If the controller fails, a strut's rod runs to the end of its travel at 20 mm/s and up to 450 N. A ring at each end has to catch it without metal meeting metal.

The rod is 15.92 mm in diameter. Its flange is 20 mm across, with four half-round notches of 1.5 mm radius in its rim. One ring is glued to a flat floor, in a well 22 mm across. The other is glued on top of the flange, round the rod, and travels in a 21.5 mm bore until it meets a flat plastic face with a 16.6 mm mouth. The same ring must serve at both ends. Each may use up to 1.5 mm of the strut's length. A greased ball screw runs close by. We need 2,400 a year.

NBR sheet, because it stands grease. A flat ring needs no mould: it is laser-cut from 1 mm sheet.

The outside is 20 mm, the same as the flange, so it clears the 21.5 mm bore by 0.75 mm all round. The 16.2 mm bore clears the rod by 0.14 mm. Between them lie 108 mm². At the upper stop the flange's notches and the mouth of the plastic face leave 84 mm² under load, so 450 N gives 5.4 MPa. How often the ring takes that is to be tested. At 1 mm thick it leaves a third of its allowed length unused.

CAD program (FreeCAD, mm):

```python
"""Stop ring."""

import FreeCAD as App
import Part
from FreeCAD import Vector

BUFFER_T, BUFFER_BORE = 1, 16.2  # the rod's flange meets a rubber ring at each end; none of them spins
ROD_FLANGE = (20, 1.5)


def sleeve(bore, outside, low, high):
    base = Vector(0, 0, low)
    outer = Part.makeCylinder(outside / 2, high - low, base)
    return outer.cut(Part.makeCylinder(bore / 2, high - low, base))


ring = sleeve(BUFFER_BORE, ROD_FLANGE[0], 0, BUFFER_T)

result = ring
Part.show(result)
```
